A toy robot's left shoulder is a domed pad that turns on the torso and holds the upper arm. This is the rear half. Datum: the shoulder axis with a zero point on it, and the pad's seam, which contains the axis. The axis rises 17° outward.

- Torso: a 12.3 mm bore, out from 1.5 mm inside zero; then a 15.4 mm bore for an O-ring of 12 × 2, to 4.1 mm inside; behind that, free room 18 mm across to 8 mm inside. The pad must not pull out, and turns without end.
- Upper arm: a round head 20 mm across, reaching 6.6 mm behind the seam, and a 13 mm shank. Its pivot runs fore and aft, 14 mm out and 2 mm below the axis; the arm swings from 8° to 105° off hanging, with stops.
- That pivot must hold 30 mN m by friction, with an O-ring of 5 × 2 squeezed to 1.55 mm.
- Front half: a boss on the pivot, 4.9 mm across, ends 9.15 mm behind the seam and takes a 2.3 × 8 screw. Ribs round it back the arm's head, 6.6 mm in front of the seam.
- Quantity: 100,000 a year.

The squeeze on the friction ring must not depend on how hard the screw is driven. So the hub has a 1 mm deep socket that bottoms on the front half's boss. The ring's seat then lies 8.15 mm behind the seam, 1.55 mm from the arm's head, whatever the screw does. The screw's head seats on 1.6 mm of plastic above the boss.

The half carries half of the shoulder's journal, 12 mm across, with a 17.2 mm flange on its inner end. Once the torso closes round the journal, the flange can't come out, and no screw is needed there. A 5 mm core hollows it.

The arm's head turns in a recess 6.85 mm deep. The slot for the shank ends in two round seats of 13.1 mm, so the arm stops on a broad face at 8° and at 105°.

It is moulded in ABS with a 1.6 mm wall, and everything draws square to the seam.

The model, in CadQuery:

```python
"""Pad back left."""

import math
import cadquery as cq

WALL = 1.6  # shells
DRAFT = 1
PLAY = 0.25  # between mouldings that move on each other
RING_CORD, RING_BORE_D = 2, 5  # dry O-rings give the arms' joints their friction
RING_AXIAL = 1.55
PIN_DRAFT = 0.7
CLEAR_D = 2.5
HEAD_ROOM_D = 4.8
SPIGOT = 1  # the front half's boss enters the hub's socket so far


def slope(degrees):
    return math.tan(math.radians(degrees))


def polar(start, length, degrees):
    return start[0] + length * math.cos(math.radians(degrees)), start[1] + length * math.sin(math.radians(degrees))


def box(x0, x1, y0, y1):
    return [(x0, y0), (x1, y0), (x1, y1), (x0, y1)]


def strip(a, b, width):
    """The outline of a bar from a to b."""
    way = math.degrees(math.atan2(b[1] - a[1], b[0] - a[0]))
    return [polar(p, width / 2, way + turn) for p, turn in ((a, -90), (b, -90), (b, 90), (a, 90))]


def grown(outline, by):
    """An outline moved outward, with mitred corners."""
    points = [cq.Vector(p[0], p[1], 0) for p in outline]
    area = sum(a.cross(b).z for a, b in zip(points, points[1:] + points[:1]))
    normals = [(b - a).cross(cq.Vector(0, 0, area)).normalized() for a, b in zip(points, points[1:] + points[:1])]
    moved = [p + (m + n) * (by / (1 + m.dot(n))) for p, m, n in zip(points, normals[-1:] + normals, normals)]
    return [(p.x, p.y) for p in moved]


def loop(outline, z=0, r=0):
    """A closed wire at height z, its corners rounded by r as far as the sides allow."""
    points = [cq.Vector(p[0], p[1], z) for p in outline]
    if not r:
        return cq.Wire.makePolygon(points, close=True)
    arcs = []
    for a, p, b in zip(points[-1:] + points, points, points[1:] + points[:1]):
        u, v = (a - p).normalized(), (b - p).normalized()
        half = math.acos(u.dot(v)) / 2
        reach = min(r / math.tan(half), 0.47 * (a - p).Length, 0.47 * (b - p).Length)
        middle = p + (u + v).normalized() * (reach * (1 - math.sin(half)) / math.cos(half))
        arcs.append((p + u * reach, middle, p + v * reach))
    return cq.Wire.assembleEdges([e for arc, after in zip(arcs, arcs[1:] + arcs[:1])
                                  for e in (cq.Edge.makeThreePointArc(*arc), cq.Edge.makeLine(arc[2], after[0]))])


def prism(outline, z0, z1, lean=DRAFT, r=0):
    """A drafted block: the outline at z0, narrowing toward z1 by lean (widening, if that is negative)."""
    end = grown(outline, -abs(z1 - z0) * slope(lean))
    return cq.Solid.makeLoft([loop(outline, z0, r), loop(end, z1, r)], True)


def rod(at, d, z0, z1, lean=DRAFT):
    """A drafted boss or hole: d across at z0, narrowing toward z1 by lean."""
    high, foot, way = abs(z1 - z0), cq.Vector(at[0], at[1], z0), cq.Vector(0, 0, z1 - z0)
    if not lean:
        return cq.Solid.makeCylinder(d / 2, high, foot, way)
    return cq.Solid.makeCone(d / 2, d / 2 - high * slope(lean), high, foot, way)


def bore(d, start, end, at=(0, 0), way=0):
    """A round hole along an axis in the parting, which leaves at in the direction way."""
    foot, tip = polar(at, start, way), polar((0, 0), 1, way)
    return cq.Solid.makeCylinder(d / 2, end - start, cq.Vector(*foot, 0), cq.Vector(*tip, 0))


SHOULDER_RISE = 17
JOURNAL_D, JOURNAL_CORE_D, JOURNAL_FLANGE_D = 12, 5, 17.2  # the shoulder's
PAD = [(0.4, 16.8), (15, 16), (25, 10), (29.3, 0)]  # the dome: along the shoulder's axis, radius
PAD_UNDER = [(-2, -18.6), (6, -12), (13, -8.3), (22, -5.8), (36, -1.5), (36, -24), (-2, -24)]
SPREAD_AT, SPREAD = (14, -2), (8, 105)  # the pad's screw; from hanging straight down
BALL_D, BALL_HALF, ARM_D = 20, 6.6, 13  # the upper arm's round head and its shank
PAD_HUB = BALL_HALF + RING_AXIAL  # the friction ring's seat
PAD_SEAT, RING_ROOM_D = PAD_HUB + SPIGOT + WALL, RING_BORE_D + 2 * RING_CORD + 0.8


def pad_dome(wall):
    (u0, r0), (u1, r1), (u2, r2), (u3, _) = PAD
    points = [(u0 - 1, r0 - wall), (u1, r1 - wall), (u2 - 0.7 * wall, r2 - 0.7 * wall), (u3 - wall, 0)]
    return (
        cq.Workplane("XY")
        .spline(points, tangents=[(1, 0.02), (0, -1)])
        .lineTo(u0 - 1, 0)
        .close()
        .revolve(360 if wall else 180, (0, 0), (-1, 0))
        .intersect(prism(box(u0 + wall, 40, -30, 30), 1, -20))
    )


def pad_half(ribs):
    """A dome with half of the shoulder's journal. The ends of the slot stop the upper arm."""
    journal, flange = JOURNAL_D / 2, JOURNAL_FLANGE_D / 2
    ways = [angle - SHOULDER_RISE - 90 for angle in SPREAD]
    fan = [polar(SPREAD_AT, 7, ways[0]), polar(SPREAD_AT, 30, ways[0]), polar(SPREAD_AT, 40, sum(ways) / 2), polar(SPREAD_AT, 30, ways[1]),
           polar(SPREAD_AT, 7, ways[1])]
    depth = -(BALL_HALF + PLAY)
    shoulder = (
        cq.Workplane("XY")
        .polyline([(-7.6, 0), (-7.4, flange), (-4.7, flange), (-4.5, journal), (1.5, journal), (1.5, 0)])
        .close()
        .revolve(180, (0, 0), (-1, 0))
    )
    room = pad_dome(WALL).cut(prism(grown(PAD_UNDER, WALL), 2, -20, -3, 8))
    half = (
        pad_dome(0)
        .cut(prism(PAD_UNDER, 1, -20, -3, 8))
        .union(shoulder)
        .cut(room)
        .cut(bore(JOURNAL_CORE_D, -9, 4))
        .cut(prism(fan, 1, depth))
        .cut(rod(SPREAD_AT, BALL_D + 0.9, 1, depth))
    )
    for way in ways:
        half = half.cut(bore(ARM_D + 0.1, 6, 25, SPREAD_AT, way))
    return half.union(ribs.intersect(pad_dome(WALL / 2)))


def make_pad_back_left():
    """Its screw seats it on the front half's boss; a ring on its hub then presses the upper arm's head against the front half's ribs."""
    post = rod(SPREAD_AT, RING_ROOM_D - 0.4, -PAD_HUB, -40, -PIN_DRAFT)
    web = prism(strip(SPREAD_AT, polar(SPREAD_AT, 4.4, 285), 5), -PAD_HUB, -40, -0.6)
    return (
        pad_half(cq.Workplane(obj=post).union(cq.Workplane(obj=web)))
        .cut(rod(SPREAD_AT, RING_ROOM_D, -PAD_HUB, 0, -1))
        .cut(rod(SPREAD_AT, 5.1, -PAD_HUB - SPIGOT, 0, -1))
        .cut(rod(SPREAD_AT, CLEAR_D, 0, -20, 0))
        .cut(rod(SPREAD_AT, HEAD_ROOM_D, -PAD_SEAT, -20, -1))
    )


result = make_pad_back_left()
```
